The base is the fixed housing under a small robot arm's upright first axis; 400 are needed a year, for workshops with coolant mist. Measured from the axis and the foot's underside, it meets a pedestal with M10 threads on a 122 mm square and 6 mm dowels at (67, 42) and (−67, −42); a drive disc at height 129, 110 mm across with an 86 mm spigot and twelve M4 screws on a 102 mm circle, its 60 mm square motor hanging to height 8; a ring-shaped cable guide between radii 55 and 70, from height 40 to 162, but open below height 134 toward the connector plate; in that opening a 20 × 30 mm cable clamp, centred at height 57.5 on a seat at y = −46.5, with two M4 screws 11 mm apart; a 150 mm turntable running at height 177; a 94 × 143 mm connector plate at y = −123, with a 70 × 67 mm circuit board ahead of it; and a 40 × 14 mm stop block on top at y = −109. The drive brings 196 N m of tilt and 150 N m of torque.

The motor must hang in the middle while the cable guide rings it, so the drive cannot rest on a floor spanning the housing. A hollow stem, 86 mm outside with 5 mm walls, rises between them and carries a 10 mm deck. The cables pass up outside it.

Twelve screws share the tilt: 4 × 196 / (12 × 0.102) = 640 N on the worst one, with 8 mm of M4 thread engaged in the deck.

Sand casting in A356 forms stem, trough and wiring bay in one piece, and a pattern pays at 400 a year. Outer walls are mostly 4.5 to 5 mm. Deck, foot, top and bay face are milled. Windows join bay, trough and motor room for the leads.

The first foot dowel enters a reamed hole and locates the base. The second enters a short slot pointing at the first, so scatter in their distance does no harm. The stop block sits in a pocket 8 mm deep, so its side load does not rest on screws alone.

The part in FreeCAD (millimetres):

```python
"""Base."""

import math

import FreeCAD as App
import Part
from FreeCAD import Vector

WALL = 5
DRAFT = 1.2
BASE_R, BASE_H, FOOT, FOOT_H = 75, 176, 150, 16
BAY_HALF, BAY_BACK, BAY_LOW, BAY_TOP = 47, 123, 31, 175
PITCH = {3: 0.5, 4: 0.7, 5: 0.8, 8: 1.25, 10: 1.5}
TAP_DRILL = {3: 2.5, 4: 3.3, 5: 4.2, 8: 6.8, 10: 8.5}
CLEAR = {3: 3.4, 4: 4.5, 5: 5.5, 8: 9, 10: 11}
LEAD_IN = 0.4
DOWEL_PLAY, DOWEL_FLOAT = 0.02, 0.5  # of a dowel in its slot: across, and each way along
NOTCH = (3, 4)
WAY = {"-Y": Vector(0, -1, 0), "+Z": Vector(0, 0, 1), "-Z": Vector(0, 0, -1)}
MIDDLE = ((0, 0),)


def polar(r, angles, centre=(0, 0)):
    return tuple((centre[0] + r * math.cos(math.radians(a)), centre[1] + r * math.sin(math.radians(a))) for a in angles)


def ring(circle, count, centre=(0, 0)):
    """Places on a bolt circle, half a step off the axes."""
    return polar(circle / 2, [(k + 0.5) * 360 / count for k in range(count)], centre)


def four(u, v, centre=(0, 0)):
    return tuple((centre[0] + a * u, centre[1] + b * v) for a, b in ((1, 1), (-1, 1), (-1, -1), (1, -1)))


def dowel_slot(d, at, centre=(0, 0)):
    """A short slot that points at the pilot or dowel which centres the piece: its flanks clock the piece, and its length takes up the scatter of the distance."""
    angle = math.degrees(math.atan2(at[1] - centre[1], at[0] - centre[0]))
    return tuple((*end, (d + DOWEL_PLAY) / 2) for end in polar(DOWEL_FLOAT, (angle, angle + 180), at))


def tangents(circles):
    """The outward normal of the tangent that leaves each circle."""
    normals = []
    for (x0, y0, r0), (x1, y1, r1) in zip(circles, [*circles[1:], circles[0]]):
        run = Vector(x1 - x0, y1 - y0, 0)
        way, sine = run * (1 / run.Length), (r0 - r1) / run.Length
        normals.append(way * sine + Vector(way.y, -way.x, 0) * math.sqrt(1 - sine * sine))
    return normals


def frame(origin, x_dir, normal):
    return App.Placement(Vector(*origin), App.Rotation(x_dir, normal.cross(x_dir), normal, "ZXY"))


def level_at(z):
    return App.Placement(Vector(0, 0, z), App.Rotation())


def facing(face, level, at=(0, 0)):
    """The plane that looks along face at that level; at holds the other two coordinates, in the order x, y, z."""
    place = (at[0], level, at[1]) if face[1] == "Y" else (at[0], at[1], level)
    return frame(place, Vector(1, 0, 0), WAY[face])


def radial(r, angle, z):
    """The plane that looks away from the z axis; its x points down."""
    (x, y), = polar(r, [angle])
    return frame((x, y, z), Vector(0, 0, -1), Vector(x / r, y / r, 0))


# Housed strain wave unit with cross-roller bearing
HAT_25_FLANGE, HAT_25_SCREW, HAT_25_HOLES = 110, 4, ring(102, 12)
ADAPTER_SPIGOT = (86, 4)
EARTH_SEAT = 10
LOOP_R = 62.5
LOOP_WIDTH = 10
SHELF_ENDS = (175, 300)
LOOP_SCREWS = polar(LOOP_R, (135, 162))
LOOP_GATE = polar(LOOP_R, [sum(SHELF_ENDS) / 2 + 180])[0]
CLAMP_SEAT = 46.5
CLAMP_BOSS = 22
CLAMP_SCREWS = (-5.5, 5.5)
FOOT_BOLTS, FOOT_DOWELS, DOWEL = four(61, 61), ((67, 42), (-67, -42)), (6, 20)
FOOT_DOWEL_SLOT = dowel_slot(DOWEL[0], FOOT_DOWELS[1], FOOT_DOWELS[0])  # the first dowel locates the base, and the second only clocks it
DECK_LOW, DECK, TROUGH_LOW, TROUGH, TROUGH_MOUTH, STEM_R = 119, 129, 32, 40, 70.5, 43  # the deck stands on a hollow stem, and the loop's guide in the trough round it
BASE_CLAMP, BAY_WINDOW, STEM_WINDOW, J1_PLUGS = 57.5, (39, 96), (10, 58), -120  # windows: half width, top
BAY_WALL, BAY_MIDDLE = 77, (BAY_LOW + BAY_TOP) / 2
BAY_SCREWS = tuple((x, BAY_MIDDLE + z) for x in (-41.5, 41.5) for z in (-66, 0, 66))
BOARD_Z = 125
BOARD_HOLES = four(24, 23, (0, 5))
BASE_EARTH = ((-12, 122),)
BOARD_POSTS = tuple((x, BOARD_Z + z) for x, z in BOARD_HOLES)
STOP_BLOCK = (40, 14, 4)
STOP_Y = -109
STOP_KEY = 8
STOP_BOSS = (29, -121, 160)
STOP_SCREWS = ((11, STOP_Y), (-11, STOP_Y))
BASE_NOTCH = ((-BASE_R, 0, 180),)
# face, level, places, diameter, depth, kind
BASE_DEEP_HOLES = (
    ("+Z", TROUGH, LOOP_SCREWS, 3, TROUGH - TROUGH_LOW + 1, "tap"),  # guide screws
    ("-Y", -CLAMP_SEAT, tuple((x, BASE_CLAMP) for x in CLAMP_SCREWS), 4, 10, "tap"),  # clamp screws
    ("-Y", -BAY_WALL, BOARD_POSTS, 4, 6.5, "tap"),  # board posts
)
BASE_HOLES = (
    ("+Z", DECK + 4, MIDDLE, HAT_25_FLANGE + 3, 4, "bore"),  # reducer seat
    ("+Z", DECK, MIDDLE, ADAPTER_SPIGOT[0], ADAPTER_SPIGOT[1] + 0.5, "seat"),  # adapter pilot
    ("+Z", DECK, HAT_25_HOLES, HAT_25_SCREW, DECK - DECK_LOW, "tap through"),  # J1 reducer screws
    ("+Z", BASE_H - STOP_KEY, STOP_SCREWS, 5, BASE_H - STOP_KEY - STOP_BOSS[2], "tap through"),  # stop screws
    ("+Z", FOOT_H + 1, FOOT_BOLTS, 18, 2, "sink"),  # foot bolt seats
    ("-Z", 0, FOOT_BOLTS, CLEAR[10], FOOT_H, "drill"),  # foot bolts
    ("-Z", 0, FOOT_DOWELS[:1], DOWEL[0], DOWEL[1] / 2, "ream"),  # dowel
    ("-Y", -BAY_BACK, BAY_SCREWS, 4, 10, "tap"),  # plate screws
    ("-Y", -BAY_WALL - 1, BOARD_POSTS + BASE_EARTH, EARTH_SEAT, 1, "sink"),  # post and earth seats
    ("-Y", -CLAMP_SEAT - 1.5, ((0, BASE_CLAMP),), CLAMP_BOSS + 2, 1.5, "sink"),  # clamp seat
    ("-Y", -BAY_WALL, BASE_EARTH, 4, 8.5, "tap through"),  # earth screw
)


def lean(length, angle=DRAFT):
    return length * math.tan(math.radians(angle))


def side(y):
    """The upright plane at y, with x and z as its coordinates."""
    return frame((0, y, 0), Vector(1, 0, 0), Vector(0, -1, 0))


def outline(circles, inset=0.0):
    """The wire that runs anticlockwise round the circles, set in by inset."""
    normals, bends, edges = tangents(circles), [], []
    for k, (x, y, r) in enumerate(circles):
        before, after = normals[k - 1], normals[k]
        left = max(r - inset, min(r, 3)) if r else 0
        centre = Vector(x, y, 0) - (before + after) * ((left - r + inset) / max(1 + before.dot(after), 1e-6))
        half = before.getAngle(after) / 2
        middle = before * math.cos(half) + Vector(-before.y, before.x, 0) * math.sin(half)
        bends.append((centre + before * left, centre + middle * left, centre + after * left))
    for (start, middle, end), following in zip(bends, [*bends[1:], bends[0]]):
        if (end - start).Length > 1e-6:
            edges.append(Part.Arc(start, middle, end).toShape())
        edges.append(Part.LineSegment(end, following[0]).toShape())
    return Part.Wire(edges)


def oblong(x0, x1, y0, y1, r):
    return ((x1 - r, y0 + r, r), (x1 - r, y1 - r, r), (x0 + r, y1 - r, r), (x0 + r, y0 + r, r))


def slab(circles, plane, depth, draft=0.0, edge=0.0):
    """An outline raised from its plane, with draft, and its far edge rounded."""
    if draft:
        far = outline(circles, lean(abs(depth), draft)).translated(Vector(0, 0, depth))
        part = Part.makeLoft([outline(circles), far], True, True)
    else:
        part = Part.Face(outline(circles)).extrude(Vector(0, 0, depth))
    if edge:
        part = part.makeFillet(edge, [e for e in part.Edges if abs(e.CenterOfMass.z - depth) < 0.01])
    return part.transformed(plane.toMatrix())


def parted(circles, plane, half, draft=DRAFT, edge=0.0):
    """An outline raised both ways from the parting plane."""
    there, back = [slab(circles, plane, way * half, draft, edge) for way in (1, -1)]
    return there.fuse(back).removeSplitter()


def turned(profile):
    """A profile of (radius, height) revolved about the z axis."""
    points = [Vector(r, 0, z) for r, z in profile]
    return Part.Face(Part.makePolygon(points + points[:1])).revolve(Vector(0, 0, 0), Vector(0, 0, 1), 360)


def base_skin():
    yz = frame((0, 0, 0), Vector(0, 1, 0), Vector(1, 0, 0))
    skin = parted(oblong(-FOOT / 2 - 1, FOOT / 2 + 1, -4, FOOT_H + 1, 0), yz, FOOT / 2)
    skin = skin.makeFillet(6, [e for e in skin.Edges if abs(e.CenterOfMass.x) > FOOT / 2 - 1 and abs(e.CenterOfMass.y) > FOOT / 3])
    for piece in (
        parted(oblong(-BAY_BACK - 3, 0, BAY_LOW, BAY_TOP, 0), yz, BAY_HALF, edge=2),
        parted(oblong(STOP_BOSS[1], -60, BAY_TOP - 8, BASE_H + 2, 0), yz, STOP_BOSS[0]),  # pad for the J1 stop
        turned(((0, 0), (BASE_R, 0), (BASE_R, BASE_H + 2), (0, BASE_H + 8))),
    ):
        skin = skin.fuse(piece).removeSplitter()
    return skin.common(box(-100, 100, -BAY_BACK, 100, 0, BASE_H))


def hole_profile(d, depth, kind):
    r, z = d / 2, -depth
    if kind == "tap":
        core, end = TAP_DRILL[d] / 2, z - 2 * PITCH[d]
        return ((0, 0), (r, 0), (r, z), (core, z), (core, end), (0, end - core * math.tan(math.radians(20))))
    if kind == "seat":
        return ((0, 0), (r + LEAD_IN, 0), (r, -LEAD_IN), (r, z), (0, z))
    return ((0, 0), (r, 0), (r, z), (0, z))


def holes(face, level, places, d, depth, kind):
    """Like holes that enter at one level. kind: drill (through), tap, tap through, ream, sink (flat bottom), bore, pilot (fine-bored) or seat (fine-bored, with a lead-in)."""
    cutter = turned(hole_profile(d, depth, kind))
    return [cutter.transformed(facing(face, level, at).toMatrix()) for at in places]


def box(x0, x1, y0, y1, z0, z1):
    return Part.makeBox(x1 - x0, y1 - y0, z1 - z0, Vector(x0, y0, z0))


def centred(width, height, r, at=(0, 0)):
    return oblong(at[0] - width / 2, at[0] + width / 2, at[1] - height / 2, at[1] + height / 2, r)


def bosses(plane, places, r, start, end):
    """Screw bosses with draft: radius r at start, wider toward end."""
    boss = turned(((0, start), (r, start), (r + lean(abs(end - start), 2), end), (0, end)))
    return [boss.transformed((plane * App.Placement(Vector(x, y, 0), App.Rotation())).toMatrix()) for x, y in places]


def pockets(plane, screws, width, height):
    """Screw pockets that run out to the edge."""
    return [slab(((x, y, width / 2), (*polar(12, [a], (x, y))[0], width / 2)), plane, height) for x, y, a in screws]


BASE_MOUTH, BAY_MOUTH = 62, oblong(WALL - BAY_HALF, BAY_HALF - WALL, BAY_LOW + 6, BAY_TOP - 6, 4)


def base_room():
    """Motor room, harness trough round the stem, and wiring bay, with a window from each to the next."""
    r, pad, way, stem = BASE_R - WALL, HAT_25_FLANGE / 2, ADAPTER_SPIGOT[0] / 2 - 3, STEM_R - WALL
    room = turned(((0, -30), (BASE_MOUTH, -30), (BASE_MOUTH, 13), (r, 22), (r, TROUGH_LOW - 3), (r - 3, TROUGH_LOW), (stem + 3, TROUGH_LOW), (stem, TROUGH_LOW + 3),
                   (stem, TROUGH + 20), (way, DECK_LOW - 10), (way, DECK + 2), (pad, DECK + 2), (pad, DECK_LOW), (way + WALL, DECK_LOW), (way + WALL, DECK_LOW - 10),
                   (STEM_R, TROUGH + 20), (STEM_R, TROUGH + 2), (STEM_R + 2, TROUGH), (r - 1, TROUGH), (r, TROUGH + 1), (TROUGH_MOUTH, DECK), (TROUGH_MOUTH, BASE_H + 30), (0, BASE_H + 30)))
    for piece in (
        Part.makeCylinder(LOOP_WIDTH / 2, 2, Vector(*LOOP_GATE, TROUGH - 1)),  # clears the stub of the guide's sprue
        slab(BAY_MOUTH, side(-BAY_BACK - 28), BAY_WALL + 1 - BAY_BACK - 28, edge=3),
        slab(oblong(-BAY_WINDOW[0], BAY_WINDOW[0], TROUGH, BAY_WINDOW[1], 6), side(-52), 38),
        slab(oblong(-STEM_WINDOW[1], -TROUGH - 3, -STEM_WINDOW[0], STEM_WINDOW[0], 4), radial(stem - 3, J1_PLUGS, 0), WALL + 5),
    ):
        room = room.fuse(piece).removeSplitter()
    room = room.cut(bosses(side(0), [(0, BASE_CLAMP)], CLAMP_BOSS / 2, CLAMP_SEAT + 1.5, stem + 1))
    room = room.cut(box(-STOP_BOSS[0], STOP_BOSS[0], STOP_BOSS[1], -BAY_WALL, STOP_BOSS[2], BAY_TOP))
    room = room.cut(bosses(side(-BAY_BACK), BAY_SCREWS, 5, 3, -15))
    return room.removeSplitter()


base = base_skin().cut(base_room())
base = base.cut(slab(centred(*STOP_BLOCK, (0, STOP_Y)), level_at(BASE_H), -STOP_KEY))
base = base.cut(pockets(level_at(BASE_H), BASE_NOTCH, NOTCH[0], -NOTCH[1]))
for each in BASE_HOLES + BASE_DEEP_HOLES:
    base = base.cut(holes(*each))
base = base.cut(slab(FOOT_DOWEL_SLOT, level_at(0), DOWEL[1] / 2))

result = base.removeSplitter()
Part.show(result)
```
